Design the shaft of a 1 kW router spindle that turns at 50,000 rpm. All positions are from its collet end. It takes an ER11 collet (8 degree taper, 11 mm mouth) with an M14 x 0.75 nut and 6 mm bits. Two 15 x 28 x 7 bearings sit at 34 to 41 and 49 to 56 mm, clamped by an M15 x 0.75 nut that fills 18 to 34; it is threaded in its first 7 mm and bored 15.02 mm behind, to centre on the journal. The motor's rotor, 10.5 mm bore and 52 long, sits at 73 to 125, with a 6 mm balancing ring at each end. An 8 x 22 x 7 bearing sits at 138 to 145. The bit sees 100 N sideways, 26 mm in front of the shaft, and the motor gives 0.26 N m at peak. 150 a year.

The diameters step down both ways from one 18 mm collar at 56 to 67 mm. The front bearings and their nut go on from the collet end, the rotor and rings from the tail, so worn front bearings change with the rotor left on.

The journals are 15.002 and 8.002 mm, ground to bands of 5 and 4 µm, for light interference at this speed. The rotor seat is 10.52 mm, a shrink fit. Reliefs 1.5 mm wide end both threads. Two flats, 12 mm across, take a spanner behind the collet nut.

Bending is worst at the step to the rotor seat. With the front pair taken as one hinge, the rear bearing gives 74 N on a 74.5 mm lever, so 5,500 / 114 = 48 MPa, which 42CrMo4 carries easily. That steel also nitrides to about 600 HV, which the collet's taper needs against wear. Induction won't do: only 1 mm of wall is left between the taper's mouth and the root of the M14 thread, and it would harden right through and turn brittle. The shaft is turned from quenched and tempered bar, ground to within 0.05 mm of size, and nitrided 0.3 mm deep with its threads masked. The outside is then finished between centres, with a plug in the taper, and the taper last, with the shaft running on its journals.

A plain tail would have no centre to grind on, so its end has a 60 degree centre hole, 2 mm with a 4.25 mm mouth and 4.5 mm deep. Round the mouth, 1.4 mm of flat face is left inside the chamfer.

The model, in OpenSCAD:

```openscad
// Spindle shaft.

$fn = 96;

FRONT_BEARING = [15, 28, 7];
REAR_BEARING = [8, 22, 7];
SPACER_L = 8;
FRONT_Z = 66;
REAR_BEARING_Z = 170;
STATOR_Z = 108;
ROTOR_BORE = 10.5;
SHAFT_Z = 32;
SHAFT_L = 146;
COLLAR_D = 18;
NECK_FLATS = 12;
TAPER_D0 = 11;
TAPER_D1 = 7.5;
TAPER_ANGLE = 8;
COLLET_THREAD = 14;
TAPER_L = (TAPER_D0 - TAPER_D1) / 2 / tan(TAPER_ANGLE);
FRONT_TOP = FRONT_Z + 2 * FRONT_BEARING[2] + SPACER_L;
RUNNER_L = 16;
RUNNER_THREAD_L = 7;
ROTOR_Z = STATOR_Z - 3;
BALANCE_L = 6;
BALANCE_Z = ROTOR_Z - BALANCE_L;

function toward(from, to) = (to - from) / norm(to - from);

function at(corner) = [corner[0] / 2, corner[1]];

// Half section of a turned piece. Corners are [diameter, z] or [diameter, z, chamfer], in order around the section.
function profile(loop) = [
    for (k = [0 : len(loop) - 1])
        let (
            n = len(loop),
            here = at(loop[k]),
            before = at(loop[(k + n - 1) % n]),
            after = at(loop[(k + 1) % n])
        )
        each len(loop[k]) > 2
            ? [here + loop[k][2] * toward(here, before), here + loop[k][2] * toward(here, after)]
            : [here]
];

RELIEF = 1.5;  // width of the reliefs behind the shaft's threads
COLLET_THREAD_L = 8;
FLATS_Z = 9.5;
FLATS_TOP = 15.5;
SHANK_ROOM = 24;
NUT_THREAD_Z = FRONT_Z - RUNNER_L - SHAFT_Z;
COLLAR_Z = FRONT_TOP - SHAFT_Z;
ROTOR_SEAT_Z = BALANCE_Z - SHAFT_Z;
TAIL_Z = REAR_BEARING_Z - SHAFT_Z;
JOURNAL_Z = NUT_THREAD_Z + RUNNER_THREAD_L + RELIEF;
RELIEF_DROP = 1.2;
BEARING_OVER = 0.002;  // each bearing is picked by its marked bore for 2 to 6 um of interference
// the nut clamps the front pair, a spring washer pressing on the rear one holds it on its shoulder
JOURNAL_D = FRONT_BEARING[0] + BEARING_OVER;
TAIL_D = REAR_BEARING[0] + BEARING_OVER;
ROTOR_SEAT_D = ROTOR_BORE + 0.02;  // shrink fit
// 60 degree centre hole in the tail, for grinding
CENTRE_D = 2;
CENTRE_MOUTH_D = 4.25;
CENTRE_L = 4.5;
CENTRE_CONE_L = (CENTRE_MOUTH_D - CENTRE_D) / 2 / tan(30);

SHAFT = profile([
    // outside, from the lower end up
    [COLLET_THREAD, 0, 0.5],
    [COLLET_THREAD, COLLET_THREAD_L],
    [COLLET_THREAD - RELIEF_DROP, COLLET_THREAD_L],
    [COLLET_THREAD - RELIEF_DROP, FLATS_Z],
    [COLLET_THREAD, FLATS_Z],
    [COLLET_THREAD, NUT_THREAD_Z],
    [FRONT_BEARING[0], NUT_THREAD_Z + 0.5],
    [FRONT_BEARING[0], JOURNAL_Z - RELIEF],
    [FRONT_BEARING[0] - RELIEF_DROP, JOURNAL_Z - RELIEF],
    [FRONT_BEARING[0] - RELIEF_DROP, JOURNAL_Z],
    [JOURNAL_D, JOURNAL_Z],
    [JOURNAL_D, COLLAR_Z],
    [COLLAR_D, COLLAR_Z],
    [COLLAR_D, ROTOR_SEAT_Z, 0.3],
    [ROTOR_SEAT_D, ROTOR_SEAT_Z],
    [ROTOR_SEAT_D, TAIL_Z, 0.3],
    [TAIL_D, TAIL_Z],
    [TAIL_D, SHAFT_L, 0.5],
    // inside, from the tail down
    [CENTRE_MOUTH_D, SHAFT_L],
    [CENTRE_D, SHAFT_L - CENTRE_CONE_L],
    [CENTRE_D, SHAFT_L - CENTRE_L],
    [0, SHAFT_L - CENTRE_L],
    [0, SHANK_ROOM],
    [TAPER_D1, SHANK_ROOM],
    [TAPER_D1, TAPER_L],
    [TAPER_D0, 0]
]);

// Cutters for two flats.
module spanner_flats(across, z0, z1) {
    for (y = [-across / 2 - 3, across / 2])
        translate([-across, y, z0])
            cube([2 * across, 3, z1 - z0]);
}

module shaft() {
    difference() {
        rotate_extrude()
            polygon(SHAFT);
        spanner_flats(NECK_FLATS, FLATS_Z, FLATS_TOP);
    }
}

shaft();
```
